- Closes the side of a robot's upper arm over a belt drive; an identical opening on the other side holds cables.
- Datum: the elbow axis, on the arm's flat side face.
- Face outline: R68 about the axis and R53 about a point 209 mm behind it, joined by tangents.
- M4 threads: 62 mm above, below and ahead of the axis; 47 mm above, below and behind the rear point.
- Inside: a pulley of 31 mm radius on the axis, 18 mm proud of the face. Another of 28 mm radius, 197 mm behind, is 19.5 mm proud.
- Outward room: 37 mm from the face.
- A foam gasket, 1.5 mm free, is to be held at 1 mm.
- Knocks, oil mist, splashes.
- 600 a year, one shape for both sides.

The outline is symmetrical about its long axis, so one moulding fits left and right. At 600 a year that justifies a simple two-plate mould. ABS takes knocks and needs no paint.

The cover is 330 mm long and 23 mm high with a 2.5 mm skin. With the 1 mm gasket gap its ceiling stands 21.5 mm off the face, 2 mm clear of the taller pulley. The outside reaches 24 mm, well inside the room.

The walls have 2° of draft and the outer edge is rounded by 14 mm. Inside, the corners round the screw pockets have a 1.25 mm radius.

Each M4 screw sits in a scallop that opens to the side, on a 3 mm floor near the rim. Under it a 1 mm collar passes through the gasket and bears on the casting. The screw therefore clamps solid plastic, and the foam is always squeezed by a third. Holes of 4.8 mm allow for shrinkage.

CAD program (FreeCAD, mm):

```python
"""Upper arm cover.

The origin is on the shoulder axis, 435 mm behind the elbow axis, with X toward the elbow and Z outward. The rim lies on z = 0, and the arm's face on z = -1.
"""

import math
import FreeCAD as App
import Part
from FreeCAD import Vector


def polar(radius, angle, centre=(0, 0)):
    return (centre[0] + radius * math.cos(math.radians(angle)), centre[1] + radius * math.sin(math.radians(angle)))


UPPER_L = 435
J3 = (UPPER_L, 0)
SKIN, COVER_DRAFT = 2.5, 2  # moulded covers
COVER_COVE, SCALLOP_COVE = SKIN / 2, 0.5  # their inside corners, and those round the screws' heads
RIM, LUG_FLOOR = 6, 3  # a cover's screws stand RIM inside its edge, on floors of this thickness
GASKET_GAP = 1
SCREW = 4
HEAD = {3: (5.5, 3, 2.5), 4: (7, 4, 3), 5: (8.5, 5, 4), 6: (10, 6, 5), 8: (13, 8, 6), 10: (16, 10, 8)}  # ISO 4762: across, high, key
COVER_CLEAR = {3: 3.6, 4: 4.8, 6: 7}  # ISO 273 coarse
ARM_COVER, ARM_COVER_H, ARM_COVER_EDGE = [(226, 0, 53), (*J3, 68)], 23, 14
ARM_COVER_SCREWS = [polar(r - RIM, a + turn, (x, z)) for (x, z, r), turn in zip(ARM_COVER, (180, 0)) for a in (-90, 0, 90)]


def headings(outline):
    """The angle of the tangent from each circle to the next."""
    pairs = zip(outline, outline[1:] + outline[:1])
    return [math.degrees(math.atan2(b[1] - a[1], b[0] - a[0]) + math.asin((a[2] - b[2]) / math.dist(a[:2], b[:2]))) for a, b in pairs]


def arcs(outline):
    """Start, middle and end of the arc on each circle."""
    ways = headings(outline)
    for (x, y, r), enter, leave in zip(outline, ways[-1:] + ways, ways):
        turn = (leave - enter) % 360
        yield [polar(r, enter + turn * f - 90, (x, y)) for f in (0, 0.5, 1)]


def shrunk(outline, by):
    """The outline moved inward."""
    return [(x, y, r - by) for x, y, r in outline]


def sketch(outline, level):
    """An outline is a list of circles (x, y, r), anticlockwise, joined by tangents."""
    corners = [[Vector(x, y, level) for x, y in arc] for arc in arcs(outline)]
    edges = []
    for (start, middle, end), following in zip(corners, corners[1:] + corners[:1]):
        edges.append(Part.Arc(start, middle, end).toShape())
        edges.append(Part.LineSegment(end, following[0]).toShape())
    return Part.Wire(edges)


def prism(outline, levels, draft, edge=0):
    """An outline drawn out along Z from the first level to the second; it leans in by the draft, and its far edge is rounded."""
    by = abs(levels[1] - levels[0]) * math.tan(math.radians(draft))
    body = Part.makeLoft([sketch(outline, levels[0]), sketch(shrunk(outline, by), levels[1])], True, True)
    if edge:
        body = body.makeFillet(edge, [e for e in body.Edges if abs(e.CenterOfMass.z - levels[1]) < 0.01])
    return body


def rods(points, d, levels):
    return [Part.makeCylinder(d / 2, levels[1] - levels[0], Vector(x, y, levels[0])) for x, y in points]


def dish(wall=0):
    """The outside of a cover or, with a wall, the room under it."""
    return prism(shrunk(ARM_COVER, wall), (0, ARM_COVER_H - wall), COVER_DRAFT, ARM_COVER_EDGE - wall)


def is_seam(body, edge):
    """Whether the faces at an edge run into each other smoothly."""
    middle = edge.valueAt((edge.FirstParameter + edge.LastParameter) / 2)
    faces = [f for f in body.Faces if any(edge.isSame(e) for e in f.Edges)]
    normals = [f.normalAt(*f.Surface.parameter(middle)) for f in faces]
    return len(normals) < 2 or normals[0].getAngle(normals[1]) < math.radians(5)


def scallop(point, wall=0):
    """The pocket for a screw's head, which opens to the side; with a wall, the boss round it."""
    centre = Vector(*point, 0)
    near = sketch(ARM_COVER, 0).distToShape(Part.Vertex(centre))[1][0][0]
    way = near - centre
    r = HEAD[SCREW][0] / 2 + 0.6 + wall + ARM_COVER_H * math.tan(math.radians(COVER_DRAFT))
    tail = centre + way * (15 / way.Length)
    outline = [(*point, r), (tail.x, tail.y, r + 2)]
    return prism(outline, (ARM_COVER_H + LUG_FLOOR, -1 if wall else LUG_FLOOR), COVER_DRAFT, 0 if wall else SCALLOP_COVE)


def cover_outside():
    body = dish().cut([scallop(point) for point in ARM_COVER_SCREWS])
    # each has a collar that passes the gasket and bears on the casting
    body = body.fuse(rods(ARM_COVER_SCREWS, 2 * SCREW - 0.3, (-GASKET_GAP, 0)))
    return body.cut(rods(ARM_COVER_SCREWS, COVER_CLEAR[SCREW], (-GASKET_GAP, LUG_FLOOR + 1)))


def cover_inside():
    room = dish(SKIN).cut([scallop(point, SKIN - 0.5) for point in ARM_COVER_SCREWS])
    return room.makeFillet(COVER_COVE, [e for e in room.Edges if e.BoundBox.ZMax > 0.1 and not is_seam(room, e)])


result = cover_outside().cut(cover_inside())
Part.show(result)
```
